- Holds the emergency stop button at the end of a low robot, in reach from the front and from above.
- Datum: middle of the frame beam's outer face, 99 mm above the floor; x across, y outward, z up.
- Beam: four M4 threads at x ±35, z 12 and 26; a Ø20 cable way at x 0, z 10.5.
- Deck: underside at z 56, top at z 59, fitted last. Its notch is 48 wide at y 53 and opens to 96 at y 80.
- Deck's push buttons: two, Ø10, hang into the block at x −14 and 26, y 17, down to z 34 with their plugs. Their leads loop in the block, so that the deck can be lifted, and leave by the cable way.
- Motors end at x = ±46.
- Button: 16 mm panel hole, head up to Ø31 and 27 high, 25 needed behind the panel's front face, with its plug. It is struck with the palm; about 20 N works it.
- Flat loads may pass over at z = 69; the button stays below.
- No open screw ways on the front.
- 100 a year.

A hollow block with a slanted recess, needed 100 times a year, suits printing in PETG.

The block is 90 wide, 1 mm clear of each motor, and 88 long. The button's seat is tilted up 20°, so a palm reaches it from the front or from above. Its head ends near z = 62, under any flat load. A scoop widens from Ø33 at the seat to the front face, so the head stands free all round.

The panel behind the button is 3 mm thick and follows the same tilt. The room behind it is open at the top until the deck closes it, so the nut, the plug and the four screws drop in from there. The screws clamp a 5 mm back wall, and a key reaches them through Ø4.5 ways from the front.

Each way ends in a Ø10 hole with a 1.6 mm lip, behind which a stock hole plug snaps. A 4 mm rim on top fills the deck's notch.

The model, in CadQuery:

```python
"""Stop holder."""

import math
import cadquery as cq

LENGTH = 640
DECK_T = 3.04  # also its inside bend radius
FLAT_Y = LENGTH / 2 - 2 * DECK_T
NOTCH_MOUTH, NOTCH_FLOOR, NOTCH_Y = 96, 48, 287
CROSS_Y = 194
CROSS_W = 40
FRAME_END = CROSS_Y + CROSS_W
PORT_Z = (94, 125)
HOLDER_W, HOLDER_L, HOLDER_Z, HOLDER_H, HOLDER_RIM, HOLDER_WALL, HOLDER_BACK = 90, 88, 99, 55.5, 4, 4, 5
HOLDER_SCREW_X, HOLDER_SCREW_Z = 35, (12, PORT_Z[1] - HOLDER_Z)
COVER_LIP, COVER_ROOM = 1.6, 11.5  # the lip in the stop holder behind which each screw's round cover snaps, and the room for its fingers
STOP_AT = (0, 61.5, 39.5)
STOP_TILT = 20
STOP_PANEL = 3
STOP_D = 16
SCOOP_D, SCOOP_MOUTH, SCOOP_Z = 33, (41, 38), 61
TUNNEL = 16
CLEAR = {3: 3.4, 4: 4.5, 5: 5.5, 6: 6.6}
SIDES = (1, -1)


def polar(r, angle):
    return r * math.cos(math.radians(angle)), r * math.sin(math.radians(angle))


HOLDER_SCREWS = [(s * HOLDER_SCREW_X, z) for z in HOLDER_SCREW_Z for s in SIDES]


def holder_block():
    """The box under the deck, and the rim that fills the deck's notch."""
    floor = NOTCH_Y - FRAME_END + 0.5
    knee = floor + (HOLDER_W - NOTCH_FLOOR) / (NOTCH_MOUTH - NOTCH_FLOOR) * (FLAT_Y - NOTCH_Y) + 0.3
    rim = [(NOTCH_FLOOR / 2 - 0.3, floor), (HOLDER_W / 2, knee), (HOLDER_W / 2, HOLDER_L)]
    rim_plate = (
        cq.Workplane("XY", origin=(0, 0, HOLDER_H))
        .polyline(rim + [(-x, y) for x, y in rim[::-1]])
        .close()
        .extrude(HOLDER_RIM)
    )
    screw_holes = (
        cq.Workplane("XZ", origin=(0, HOLDER_L, 0))
        .pushPoints(HOLDER_SCREWS)
        .circle(CLEAR[4] / 2)
        .extrude(HOLDER_L)  # the key reaches each screw from outside
    )
    return (
        cq.Workplane("XY")
        .box(HOLDER_W, HOLDER_L, HOLDER_H, centered=(True, False, False))
        .union(rim_plate)
        .edges("|Z and >Y")
        .fillet(2)
        .cut(screw_holes)
    )


STOP_SEAT = cq.Plane(origin=STOP_AT, xDir=(1, 0, 0), normal=(0, *polar(1, STOP_TILT)))
HOLE_PLUG_HOLE = 10  # hole in the panel
HOLE_PLUG_DEEP = 9  # depth behind the panel's front

block = holder_block()


def behind_panel(z):
    return STOP_AT[1] - STOP_PANEL / math.cos(math.radians(STOP_TILT)) - (z - STOP_AT[2]) * math.tan(math.radians(STOP_TILT))


scoop_mouth = cq.Plane(origin=(0, HOLDER_L + 0.5, SCOOP_Z), xDir=(1, 0, 0), normal=(0, 1, 0))
scoop = (
    cq.Workplane(STOP_SEAT)
    .circle(SCOOP_D / 2)
    .copyWorkplane(cq.Workplane(scoop_mouth))
    .ellipse(*SCOOP_MOUTH)
    .loft()
)

cavity = (
    cq.Workplane("YZ")
    .polyline([
        (HOLDER_BACK, HOLDER_WALL),
        (behind_panel(HOLDER_WALL), HOLDER_WALL),
        (behind_panel(HOLDER_H), HOLDER_H),
        (HOLDER_BACK, HOLDER_H),
    ])
    .close()
    .extrude(HOLDER_W / 2 - HOLDER_WALL, both=True)
)

stop_hole = cq.Workplane(STOP_SEAT).circle((STOP_D + 0.3) / 2).extrude(-(STOP_PANEL + 1))  # 16 mm panel hole

tunnel = (
    cq.Workplane("XZ", origin=(0, HOLDER_BACK, HOLDER_WALL + TUNNEL / 2 + 0.5))
    .circle(TUNNEL / 2)
    .extrude(HOLDER_BACK)  # for the leads
)

cover_holes = (
    cq.Workplane("XZ", origin=(0, HOLDER_L, 0))
    .pushPoints(HOLDER_SCREWS)
    .circle(HOLE_PLUG_HOLE / 2)
    .extrude(COVER_LIP)
)

cover_rooms = (
    cq.Workplane("XZ", origin=(0, HOLDER_L - COVER_LIP, 0))
    .placeSketch(
        cq.Sketch()
        .push(HOLDER_SCREWS)
        .regularPolygon(COVER_ROOM / 2 / math.cos(math.pi / 8), 8, 22.5)
    )
    .extrude(HOLE_PLUG_DEEP)
)

slot = cq.Workplane("XZ", origin=(0, HOLDER_L, 3.5)).slot2D(26, 3).extrude(1.2, taper=45)

result = (
    block
    .cut(scoop)
    .cut(cavity)
    .cut(stop_hole)
    .cut(tunnel)
    .cut(cover_holes)
    .cut(cover_rooms)
    .cut(slot)
)
```
